A small gearbox needs an intermediate pinion that passes motion from one large wheel to the next. Distances run along its pin from the left housing wall.

- It turns on a fixed, hardened 2 mm pin between walls 15 mm apart, and takes its own end thrust.
- It drives a 3 mm wide wheel lying at 0.8 to 3.8 mm: 44 teeth, module 0.5, profile shift -0.3, axis 15 mm away. The ratio is 44:16.
- It carries and is driven by a second wheel, 3 mm wide and 22.7 mm across, with a plain 5 mm bore. This wheel must lie within 7.7 to 13.7 mm to meet the motor's pinion.
- A neighbouring pinion's teeth reach 8.9 mm from the wall, and the carried wheel must pass beyond them.
- Torque is 0.074 N m at stall; speed is 2,700 rpm.
- The housing is greased.
- 200 a year.

Sixteen teeth at 20° would be slightly undercut, so I shift the profile by +0.3. The mating wheel's -0.3 cancels it and keeps the 15 mm centres. Stall puts 74 / 4 = 18 N on the teeth, about 40 MPa over the 3 mm they share, which free-cutting brass takes. Brass also runs well on a hardened pin.

The piece is turned from bar, bored, then hobbed. Its teeth are 8.9 mm long, more than the mesh needs, because their end is the shoulder for the carried wheel. That puts the wheel at 9.7 mm, just past the neighbour's teeth.

The wheel is pressed on a 5.04 mm seat, 0.04 mm over its bore. Pressing squeezes the hole beneath, so there the 2.05 mm bore opens to 2.3 mm and only the first 9.3 mm runs on the pin. Plain hubs at both ends take the thrust. The length of 14.6 mm leaves 0.4 mm of end play.

The part in CadQuery (millimetres):

```python
"""First pinion. z = 0 on its left end, 0.2 mm from the left housing wall when the end play is shared equally."""

import math
import cadquery as cq

LEAD_IN = 0.3
RUNNING = 0.05  # of pins and shafts in reamed holes
MODULE, SHIFT, BACKLASH = 0.5, 0.3, 0.07
PINION_TEETH = 16
GEAR_PIN_D = 2
GEAR_PIN_SLIP = GEAR_PIN_D + RUNNING  # the bore that runs on the pin
CLUSTER_L = 14.6
GEAR_WHEEL_BORE = 5
SPIGOT_D, THRUST_HUB = GEAR_WHEEL_BORE + 0.04, 0.6
FIRST_TEETH_Z = (THRUST_HUB, 9.5)
RELIEF_D = 2.3
FIRST_RELIEF_L = 5.3


def polar(centre, radius, angle):
    return centre[0] + radius * math.cos(math.radians(angle)), centre[1] + radius * math.sin(math.radians(angle))


def tip_diameter(teeth, shift):
    return MODULE * (teeth + 2 + 2 * shift)


def involute(plane, teeth, shift):
    """The outline of a 20 degree spur gear, with a tooth on +x."""
    pressure = math.radians(20)
    pitch_r, tip_r = MODULE * teeth / 2, tip_diameter(teeth, shift) / 2
    base_r, root_r = pitch_r * math.cos(pressure), tip_r - 2.25 * MODULE
    thickness = MODULE * (math.pi / 2 + 2 * shift * math.tan(pressure)) - BACKLASH

    def flank(radius, tooth, hand):
        roll = math.acos(min(base_r / radius, 1))
        half = thickness / 2 / pitch_r + math.tan(pressure) - pressure - math.tan(roll) + roll
        return polar((0, 0), radius, 360 * tooth / teeth + hand * math.degrees(half))

    radii = (root_r, (root_r + tip_r) / 2, tip_r)
    outline = plane.moveTo(*flank(root_r, 0, -1))
    for k in range(teeth):
        up, down = [flank(r, k, -1) for r in radii], [flank(r, k, 1) for r in reversed(radii)]
        outline = outline.threePointArc(*up[1:]).lineTo(*down[0]).threePointArc(*down[1:])
        if k < teeth - 1:
            outline = outline.lineTo(*flank(root_r, k + 1, -1))
    return outline.close()


teeth_z = FIRST_TEETH_Z

spigot = cq.Workplane("XY").circle(SPIGOT_D / 2).extrude(CLUSTER_L).edges("%CIRCLE").chamfer(LEAD_IN)
toothing = involute(cq.Workplane("XY", origin=(0, 0, teeth_z[0])), PINION_TEETH, SHIFT).extrude(teeth_z[1] - teeth_z[0])

pinion = (
    spigot.union(toothing)
    .faces(">Z")
    .workplane(origin=(0, 0, CLUSTER_L))
    .cboreHole(GEAR_PIN_SLIP, RELIEF_D, FIRST_RELIEF_L)
)

result = pinion
```
